- Closes an opening in the flat belly of a small drone and carries the camera that looks down.
- Datum: the camera's axis at the belly's outer face.
- Opening: 17 mm across, 8.6 mm fore and aft, centred on the datum.
- Camera: 6 x 6 x 3.6 mm body, whose lens barrel of 4.2 mm stands out 0.9 mm downward. It weighs 0.3 g, is glued to the cover, and its ribbon leaves upward.
- Two pilot holes of 1 mm, 3.7 mm deep, open at the belly 11 mm to either side and 6.7 mm behind the datum.
- Flat belly around it: 31 mm wide, 10 mm ahead and 13 mm behind.
- The ground is 7.6 mm below the belly; two skids at the rear and the legs of the front arms take the landing.
- A 0.9 W video board stands inside the body, just ahead of the opening, and needs air.
- 300,000 pieces a year.

A flat screwed plate is enough, since the skids and legs take the ground loads. It is ABS, like the belly it lies on, and has no undercut, so a two-part mould will do. Upright walls 2.6 mm high would drag on it, so those of the camera's frame have 0.5 degrees of draft on both faces and thin upward, from 1.1 to 1.05 mm.

The plate measures 28 x 17.5 mm and is 1.1 mm thick, so it hangs well clear of the ground. Its edges lean 15 degrees from upright, only 0.3 mm over the thickness, so deep carpet can still catch them. Two 1.5 mm holes take 1.2 mm tapping screws into the belly's pilots.

On the inside a square frame, 2.6 mm high with 1.1 mm walls, gives the camera a 6.1 mm pocket. Its outside is 8.3 mm, so it also locates the cover in the 8.6 mm opening. The lens looks through a 4.4 mm hole and stays 0.2 mm inside the plate, safe from a flat floor. Two slots of 7 x 1.1 mm on either side of the frame lie within the opening and let air up to the video board.

CAD program (CadQuery, mm):

```python
"""Belly cover. Carries the downward camera. The brief's datum lies at (0, -32.3, 7.6); -y is ahead and +z is up, into the body."""

import math

import cadquery as cq

RIB = 1.1  # walls of the camera's frame, at the plate
SMALL_CLEAR = 1.5
BELLY_Z = 7.6
DECK_SCREW = (11, -25.6)
DOWN_CAMERA_Y, DOWN_CAMERA_W, BELLY_COVER = -32.3, 6, (28, 17.5, 1.1)
SIDES = (1, -1)

wide, long, thick = BELLY_COVER
belly = cq.Workplane("XY", origin=(0, 0, BELLY_Z))
camera = cq.Workplane("XY", origin=(0, DOWN_CAMERA_Y, BELLY_Z))
pocket_w = DOWN_CAMERA_W + 0.1

plate = cq.Sketch().rect(wide, long).vertices().fillet(2.5).reset()
part = (
    cq.Workplane("XY", origin=(0, DOWN_CAMERA_Y + 1, BELLY_Z))
    .placeSketch(plate)
    .extrude(-thick, taper=15)
)
frame = camera.rect(pocket_w + 2 * RIB, pocket_w + 2 * RIB).extrude(2.6, taper=0.5)

# the pocket widens upward, so that the frame leaves the mould inside too
pocket_top = pocket_w + 2 * 2.6 * math.tan(math.radians(0.5))
pocket = (
    cq.Workplane("XY", origin=(0, DOWN_CAMERA_Y, BELLY_Z))
    .rect(pocket_w, pocket_w)
    .workplane(offset=2.6)
    .rect(pocket_top, pocket_top)
    .loft(ruled=True)
)
part = part.union(frame).cut(pocket)

part = (
    part.copyWorkplane(camera)
    .circle(2.2)
    .cutBlind(-thick)
    .copyWorkplane(camera)
    .pushPoints([(side * x, 0) for side in SIDES for x in (5.4, 7.6)])
    .slot2D(7, 1.1, 90)
    .cutBlind(-thick)
    .copyWorkplane(belly)
    .pushPoints([(side * DECK_SCREW[0], DECK_SCREW[1]) for side in SIDES])
    .circle(SMALL_CLEAR / 2)
    .cutBlind(-thick)
)

result = part
```
